This cover closes the rear of a robotic lawn mower, arches over both driven wheels and carries the control panel. It is also the third foot when the owner stands the mower on end, leaning back 6°, to clean it; up to half of 112 N then rests on it. From the middle of the wheel axle (X forward, Y left, Z up), the wheels are 212 mm across and lie 113 to 178 mm out. The chassis offers seats at Z 103, at (-49, ±70) and (104, ±94), reached from below. The panel's circuit board lies at Z 140, fixed at (28, ±19) and (90, ±22), with a 6 x 25 mm plug under (86, 0). The panel's frame sits at Z 131, at (60, ±66) and (100, ±42). The stop key lands at (42, 0, 140), with up to 100 N. It lives outdoors, travels by courier, and 20,000 are needed a year.

The cover must survive dropped parcels and carry a panel in exact places. Moulded PP suits both: it bends where a stiffer plastic would crack, and one mould gives skin, posts and seats together. It must be an impact copolymer with a UV stabiliser, as plain PP turns brittle in frost and in sunlight. The wall is 3 mm.

The arches are cut at a radius of 113 mm, 7 mm clear of the wheels. Four posts reach down to Z 103. Their holes are 16.5 mm deep, for 4.2 mm thread-forming screws from below, so no screw shows.

Four small posts and four short ribs carry the circuit board at Z 140. A cross of ribs stands under the stop key, so a hard push goes into the cover and not into the board. A 14 x 30 mm window lets the plug through. The panel frame's screws sit in recesses from below.

The tail is trimmed to the floor line of the leaning mower, which leaves a narrow flat heel to stand on instead of a sharp edge. Four raised ribs, 0.8 mm high, run along each side.

The part in CadQuery (millimetres):

```python
"""Rear cover. Wheel arches and tail, with four ribs along each arch; the keypad stands on it."""

import math
import cadquery as cq

LEAN = 6
WALL = 3
DRAFT = 0.8
BOSS_D = 8.6
PILOT_D = 3.2
SMALL_BOSS_D, SMALL_PILOT_D, SMALL_CLEAR_D = 6.2, 2.2, 3.2
ARCH_BASE = -70
TAIL_ARCHES = [(-8, 168, -112, 64, 2.25), (-6, 169, -103, 90, 2.6), (-3, 171, -82, 108, 3.6), (0, 173, -50, 123, 6.2), (6, 175, -15, 130, 7),
               (25, 175, 22, 131, 6.6), (58, 167, 58, 130, 5.4), (94, 158, 94, 128, 4.6), (130, 154, 130, 123, 4.6), (166, 157, 166, 114, 4.6), (202, 160, 202, 102, 4.6)]
ARCH_R = 113
SHELF_HALF = 104
COVER_SCREWS = [(x, s * y) for x, y in ((-49, 70), (104, 94)) for s in (1, -1)]
COVER_SEAT = 103
TAIL_FOOT = [(-130, 86), (50, 86), (92, 44), (170, 44)]
TAIL_CREASE, TAIL_HEEL = (-72, 114), 2.5  # the heel is a flat on which the mower stands
TAIL_OPEN_X, TAIL_OPEN_HALF = 112, 104
TAIL_RIB_X, TAIL_RIB_STAGGER, TAIL_RIB_Y, TAIL_RIB_PITCH, TAIL_RIBS = (-82, 53), 5, 97, 4.6, 4  # they run up to the keypad's surround
SURROUND_SCREWS, SURROUND_SEAT = [(x, s * y) for x, y in ((60, 66), (100, 42)) for s in (1, -1)], 131
STOP_AT = (42, 0)
KEY_BOARD_Z = 140
KEY_BOARD_PROPS = [(x, s * y) for x, y in ((23, 41), (56, 32)) for s in (1, -1)]
KEY_BOARD_SCREWS = [(x, s * y) for x, y in ((28, 19), (90, 22)) for s in (1, -1)]
KEY_PLUG_AT = (86, 0)
SPIKE_R = 106


def arch(foot, half, x, z, fullness, count=20):
    """Evenly spaced points of one arch of a skin; its flanks lean in a little, for draft."""
    up = cq.Vector(x - foot, 0, z - ARCH_BASE)
    fine = []
    for k in range(601):
        t = k * math.pi / 600
        r = math.sin(t) ** (2 / fullness) if 0 < k < 600 else 0
        y = math.copysign(abs(math.cos(t)) ** (2 / fullness), math.cos(t)) * (half - 0.03 * up.z * r)
        fine.append(cq.Vector(foot, y, ARCH_BASE) + up * r)
    run = [0]
    for a, b in zip(fine, fine[1:]):
        run.append(run[-1] + (b - a).Length)
    points = [fine[0]]
    for k in range(1, count):
        s = run[-1] * k / count
        i = sum(r <= s for r in run) - 1
        points.append(fine[i] + (fine[i + 1] - fine[i]) * ((s - run[i]) / (run[i + 1] - run[i])))
    return points + [fine[-1]]


def skin(sections, inset):
    """A solid lofted through flat sections of points, its surface moved inward by inset."""
    wires = []
    for i, row in enumerate(sections):
        last, points = len(row) - 1, []
        square = (row[last // 3] - row[0]).cross(row[2 * last // 3] - row[0]).normalized()
        for j, p in enumerate(row):
            along = row[min(j + 1, last)] - row[max(j - 1, 0)]
            inward = square.cross(along).normalized()
            onward = sections[min(i + 1, len(sections) - 1)][j] - sections[max(i - 1, 0)][j]
            points.append(p + inward * (inset * min(math.hypot(1, onward.dot(inward) / onward.dot(square)), 3)))
        wires.append(cq.Wire.assembleEdges([
            cq.Edge.makeSpline(points, parameters=list(range(len(row)))),
            cq.Edge.makeLine(points[-1], points[0]),
        ]))
    return cq.Workplane(obj=cq.Solid.makeLoft(wires))


def on_floor(z):
    """(x, z) of a point that touches the floor when the mower is stood on end."""
    return (z * math.sin(math.radians(LEAN)) - SPIKE_R) / math.cos(math.radians(LEAN)), z


def tail_skin(inset=0):
    """The body of the rear cover; its flat tail runs down to the heel."""
    x, z = on_floor(TAIL_FOOT[0][1] + TAIL_HEEL)
    heel = cq.Vector(x, 0, z)
    inward = cq.Vector(0, 1, 0).cross(cq.Vector(TAIL_CREASE[0], 0, TAIL_CREASE[1]) - heel).normalized()
    kept = cq.Workplane(cq.Plane(heel + inward * inset, (0, 1, 0), inward)).rect(800, 800).extrude(800)
    return skin([arch(*row) for row in TAIL_ARCHES], inset).intersect(kept)


def side_prism(profile):
    """A profile of (x, z), drawn across the mower."""
    return cq.Workplane("XZ").polyline(profile).close().extrude(400, both=True)


def under(line):
    """All that lies below a line of (x, z)."""
    return side_prism(line + [(line[-1][0], -200), (line[0][0], -200)])


def wheel_room(side):
    """The room of one wheel: round above the axle, open below it."""
    r = ARCH_R
    return (
        cq.Workplane("XZ", origin=(0, side * SHELF_HALF, 0))
        .moveTo(r, 0)
        .threePointArc((0, r), (-r, 0))
        .lineTo(-r - 4, -150)
        .lineTo(r + 4, -150)
        .close()
        .extrude(-side * 200)
    )


def bosses(spots, root, tip, d, draft=DRAFT):
    """Round bosses, or cored holes, along Z: d across at the tip and wider toward the root."""
    height = abs(tip - root)
    cone = cq.Solid.makeCone(
        d / 2 + height * math.tan(math.radians(draft)), d / 2, height,
        cq.Vector(0, 0, 0), cq.Vector(0, 0, 1 if tip > root else -1),
    )
    return cq.Workplane("XY", origin=(0, 0, root)).pushPoints(spots).eachpoint(lambda loc: cone.moved(loc), True)


def holes(spots, z0, z1, d):
    """Straight holes along Z."""
    return cq.Workplane("XY", origin=(0, 0, z0)).pushPoints(spots).circle(d / 2).extrude(z1 - z0)


def pilots(spots, mouth, floor, d=PILOT_D):
    """Cored holes for thread-forming screws, which narrow toward their floor."""
    return bosses(spots, mouth, floor, d + 0.1 - 2 * abs(floor - mouth) * math.tan(math.radians(0.55)), 0.55)


def ribs(spots, length, t, root, tip, draft=0.6):
    """Straight upright ribs centred on spots, length by t at the tip."""
    flare = (tip - root) * math.tan(math.radians(draft))
    return (
        cq.Workplane("XY", origin=(0, 0, root))
        .pushPoints(spots)
        .rect(length + 2 * flare, t + 2 * flare)
        .extrude(tip - root, taper=draft)
    )


def tail_opening():
    half, end = TAIL_OPEN_HALF, TAIL_OPEN_HALF + 40
    return (
        cq.Workplane("XY", origin=(0, 0, -120))
        .polyline([(TAIL_OPEN_X, half), (260, end), (260, -end), (TAIL_OPEN_X, -half)])
        .close()
        .extrude(340)
        .edges("|Z")
        .fillet(12)
    )


def key_lead_window():
    return cq.Workplane("XY", origin=(0, 0, 110)).center(*KEY_PLUG_AT).rect(14, 30).extrude(25).edges("|Z").fillet(3)


room = (
    tail_skin(WALL)
    .cut(bosses(COVER_SCREWS, 135, COVER_SEAT, BOSS_D - 0.6))
    .cut(bosses(SURROUND_SCREWS, 135, SURROUND_SEAT - 8, 10.5))
)

x0, ends = TAIL_RIB_X[0], [(TAIL_RIB_X[1] + k * TAIL_RIB_STAGGER, s * (TAIL_RIB_Y + k * TAIL_RIB_PITCH)) for k in range(TAIL_RIBS) for s in (1, -1)]
tail_ribs = cq.Workplane("XY", origin=(0, 0, 80))
for x1, y in ends:
    tail_ribs = tail_ribs.moveTo((x0 + x1) / 2, y).rect(x1 - x0, 2.2)
tail_ribs = tail_skin(-0.8).intersect(tail_ribs.extrude(140))

cover = (
    tail_skin()
    .union(tail_ribs)
    .cut(under(TAIL_FOOT + [(250, TAIL_FOOT[-1][1])]))
    .cut(side_prism([(TAIL_FOOT[-1][0] + 2, -100), (260, -100), (260, 200), (TAIL_FOOT[-1][0] - 4, 200)]))
    .cut(wheel_room(1))
    .cut(wheel_room(-1))
    .cut(tail_opening())
    .cut(side_prism([on_floor(60), on_floor(120), (-130, 120), (-130, 60)]))
    .cut(room)
    .cut(pilots(COVER_SCREWS, COVER_SEAT, COVER_SEAT + 16.5))
)

# seats of the keypad's board and surround, and the way for its lead
cover = (
    cover
    .union(bosses(SURROUND_SCREWS, SURROUND_SEAT - 5, SURROUND_SEAT, 9))
    .cut(bosses(SURROUND_SCREWS, SURROUND_SEAT - 9, SURROUND_SEAT - WALL, 6.4))
    .cut(holes(SURROUND_SCREWS, SURROUND_SEAT - WALL, SURROUND_SEAT, SMALL_CLEAR_D))
    .union(bosses(KEY_BOARD_SCREWS, 127.5, KEY_BOARD_Z, SMALL_BOSS_D))
    .cut(pilots(KEY_BOARD_SCREWS, KEY_BOARD_Z, KEY_BOARD_Z - 10, SMALL_PILOT_D))
    .union(ribs([STOP_AT], 14, 2.2, 129, KEY_BOARD_Z))
    .union(ribs([STOP_AT], 2.2, 14, 129, KEY_BOARD_Z))
    .union(ribs(KEY_BOARD_PROPS, 6, 1.8, 129, KEY_BOARD_Z))
    .cut(key_lead_window())
)

result = cover
```
